- The ring that drives three chuck jaws in or out together when it's turned by hand. It must hold the grip when let go.
- Datum: the shoulder on which it's held from below. The chuck's roof is 19.2 mm above, its hub Ø329.8 mm, its outer skirt 475 mm inside.
- Jaws: teeth at 12.7 mm pitch, 6.5 mm thick at the middle, with convex flanks and 24.9 mm wide. They reach down to 13.5 mm above the datum.
- A fixed ring, Ø356 mm, supports it from below.
- Three hand levers attach underneath, each by M6 screws at radius 194 and 224 mm, 120° apart.
- Load: 200 N m by hand; 2.7 kN at each jaw.
- Weld dirt falls in; it's greased.
- Our lathe swings only 280 mm. 300 a year.

At 473 mm across it's too big for the lathe, so the disc is laser-cut and the spiral is milled while the disc is held by its middle, which is cut out last.

The spiral has the jaws' 12.7 mm pitch. At its smallest radius of 169 mm the lead angle is 0.7°, so friction holds the grip. The ridge is 6 mm wide, leaving a 6.7 mm groove for a 6.5 mm tooth. It runs for five turns. Each turn is six plain arcs, which any mill control can follow.

Even if one tooth took 2.7 kN at the ridge's tip, its root would see 2,700 × 6/150 = 108 MPa. 42CrMo4 at 30 HRC is chosen for wear in dirty grease, and needs no hardening afterwards that could warp the ring.

The base is 13 mm thick. The blind M6 lever holes leave 1.5 mm under the groove, and three 5 mm holes let dirt fall out.

The part in build123d (millimetres):

```python
"""Scroll."""

import math
from build123d import *

PITCH = {3: 0.5, 4: 0.7, 5: 0.8, 6: 1, 8: 1.25, 10: 1.5, 16: 2}
TAP_DRILL = {3: 2.5, 4: 3.3, 5: 4.2, 6: 5, 8: 6.8, 10: 8.5, 16: 14}
LEAD_IN = 0.5
CHUCK_HUB_D = 330
JAWS = 3
SCROLL_D = 473
SCROLL_T = 19
SCROLL_BASE = 13
SCROLL_PITCH, RIDGE_W, RIDGE_R, RIDGE_TURNS, SPIRAL_ARCS = 12.7, 6, 169, 5, 6
LEVER_SCREW_R = (194, 224)
DOWN = (Align.CENTER, Align.CENTER, Align.MAX)


def polar(r, angle):
    return r * math.cos(math.radians(angle)), r * math.sin(math.radians(angle))


def facing(at, z_dir, x_dir=None):
    return Location(Plane(origin=at, x_dir=x_dir, z_dir=z_dir))


def point_of(d):
    """Length of a 118 degree drill point."""
    return d / 2 / math.tan(math.radians(59))


def pilot_depth(d, depth):
    return depth + 2 * PITCH[d]


def blind_hole(d, depth):
    Cylinder(d / 2, depth, align=DOWN, mode=Mode.SUBTRACT)
    with Locations((0, 0, -depth)):
        Cone(0, d / 2, point_of(d), align=DOWN, mode=Mode.SUBTRACT)


def tapped_hole(d, depth):
    Cylinder(d / 2, depth, align=DOWN, mode=Mode.SUBTRACT)
    blind_hole(TAP_DRILL[d], pilot_depth(d, depth))


def turned(outline, mode=Mode.ADD):
    """Revolves an outline of (radius, z) about Z."""
    with BuildSketch(Plane.XZ) as section:
        Polygon(*outline, align=None)
    revolve(section.sketch, axis=Axis.Z, mode=mode)


LEVER_TAP = 8


def spiral_arc(k, shift=0):
    """Centre and radius of the k-th arc of the ridge's middle line, the involute of a small hexagon; shift moves it outward."""
    step, turn = SCROLL_PITCH / SPIRAL_ARCS, 360 / SPIRAL_ARCS
    return Vector(polar(step, turn * (k + 2))), RIDGE_R + step * (k + 0.5) + shift


def spiral_point(k, part, shift=0):
    centre, r = spiral_arc(k, shift)
    return centre + Vector(polar(r, 360 / SPIRAL_ARCS * (k + part)))


LEVER_HOLES = [polar(r, 360 * k / JAWS) for k in range(JAWS) for r in LEVER_SCREW_R]
RIDGE_ARCS = RIDGE_TURNS * SPIRAL_ARCS
CHIP_D = 5
CHIP_HOLES = [tuple(spiral_point(2 * SPIRAL_ARCS + k, 0, SCROLL_PITCH / 2))[:2] for k in range(1, SPIRAL_ARCS, 2)]  # let dirt out of the groove

bore, half = CHUCK_HUB_D / 2, RIDGE_W / 2
with BuildPart() as scroll:
    turned([(bore, 0), (SCROLL_D / 2, 0), (SCROLL_D / 2, SCROLL_BASE), (bore + LEAD_IN, SCROLL_BASE), (bore, SCROLL_BASE - LEAD_IN)])
    with BuildSketch(Plane.XY.offset(SCROLL_BASE)):
        with BuildLine():
            for k in range(RIDGE_ARCS):
                for side in (-half, half):
                    ThreePointArc(*[spiral_point(k, part, side) for part in (0, 0.5, 1)])
            for k, way in ((0, -1), (RIDGE_ARCS, 1)):  # round ends
                ThreePointArc(spiral_point(k, 0, -half), spiral_point(k, 0) + Vector(0, way * half), spiral_point(k, 0, half))
        make_face()
    extrude(amount=SCROLL_T - SCROLL_BASE, dir=(0, 0, 1))
    with Locations(*[facing(p, (0, 0, -1)) for p in LEVER_HOLES]):
        tapped_hole(6, LEVER_TAP)
    with Locations(*CHIP_HOLES):
        Hole(CHIP_D / 2)

result = scroll.part
```
